Compressed air acts on this part from either side, and it passes the force to a rod. The datum is its rear stop face.
- Cylinder bore: 38.1 mm, stainless steel
- Stops: flat cap faces 45 mm apart, for a stroke of 25.4 mm; their central openings are up to 21 mm wide, and air slots in them reach out to 33 mm
- Seals: two U-cups, 28.6 mm inside, 38.1 mm outside and 4.8 mm long, one for each direction
- Rod: 11.1 mm, with a shoulder 16.6 mm ahead of the datum and a 5/16-24 UNF stud behind it; the stud's tail is flared at 45° to 9 mm near the datum
- Force: 1,961 N forward, 1,795 N back, at 17.2 bar
- It helps to guide the rod
- Light, for speeds up to 400 mm/s; 3,000 a year

The stops and the stroke settle the length: 45 - 25.4 = 19.6 mm. I turn it from 6061-T6, which is light enough for 400 mm/s and strong enough at the rod's shoulder.

Each face carries a hub 26 mm across and 0.8 mm high. It is wider than the caps' openings, so it lands on solid metal, and narrower than the air slots, so air gets past it at once.

The body is 37.9 mm across, 0.2 mm under the bore. Two grooves, 28.6 mm at the root and 5.3 mm wide, give the cups about half a millimetre of end float. A 3 mm land between them backs both heels. The groove edges are broken by 0.2 mm to spare the lips.

A socket 11.14 mm across and 3 mm deep centres the rod. The thread runs on to a 9.5 mm countersink in the rear hub, which takes the flared tail. There is no wear band, so the rod must not carry side load.

The model, in FreeCAD:

```python
"""Piston. Origin: the middle of the rear hub's face."""

import FreeCAD as App
import Part
from FreeCAD import Vector

INCH = 25.4
BORE = 1.5 * INCH
ROD_D = 11.1
STROKE = 1 * INCH
LEAD = 0.5  # lead-in of bores
STUD_D = 5 / 16 * INCH
TUBE_L = 64
SPIGOT_L = 9.5
PISTON_D = BORE - 0.2
PISTON_L = TUBE_L - 2 * SPIGOT_L - STROKE
HUB_D, HUB_L = 26, 0.8  # lands on the caps
LAND_L = 2.2
GROOVE_D, GROOVE_W = 28.6, 5.3  # for 1 1/8 x 1 1/2 in U-cups
GROOVE_EDGE = 0.2  # spares the cups' lips
SOCKET_D, SOCKET_L = ROD_D + 0.04, 3  # centres the piston on the rod
COUNTERSINK_D = 9.5  # 90 degrees, for the rod's staked end
GROOVES_AT = (HUB_L + LAND_L, PISTON_L - HUB_L - LAND_L - GROOVE_W)

# Half section as (x, r): along the bore to the front, then back along the outside
corners = [
    (0, COUNTERSINK_D / 2),
    ((COUNTERSINK_D - STUD_D) / 2, STUD_D / 2),
    (PISTON_L - SOCKET_L, STUD_D / 2),
    (PISTON_L - SOCKET_L, SOCKET_D / 2),
    (PISTON_L - LEAD, SOCKET_D / 2),
    (PISTON_L, SOCKET_D / 2 + LEAD),
    (PISTON_L, HUB_D / 2),
    (PISTON_L - HUB_L, HUB_D / 2),
    (PISTON_L - HUB_L, PISTON_D / 2 - LEAD),
    (PISTON_L - HUB_L - LEAD, PISTON_D / 2),
]
for x in reversed(GROOVES_AT):
    corners += [
        (x + GROOVE_W + GROOVE_EDGE, PISTON_D / 2),
        (x + GROOVE_W, PISTON_D / 2 - GROOVE_EDGE),
        (x + GROOVE_W, GROOVE_D / 2),
        (x, GROOVE_D / 2),
        (x, PISTON_D / 2 - GROOVE_EDGE),
        (x - GROOVE_EDGE, PISTON_D / 2),
    ]
corners += [
    (HUB_L + LEAD, PISTON_D / 2),
    (HUB_L, PISTON_D / 2 - LEAD),
    (HUB_L, HUB_D / 2),
    (0, HUB_D / 2),
]

points = [Vector(x, r, 0) for x, r in corners]
section = Part.Face(Part.makePolygon(points + points[:1]))
piston = section.revolve(Vector(0, 0, 0), Vector(1, 0, 0), 360)

result = piston
Part.show(result)
```
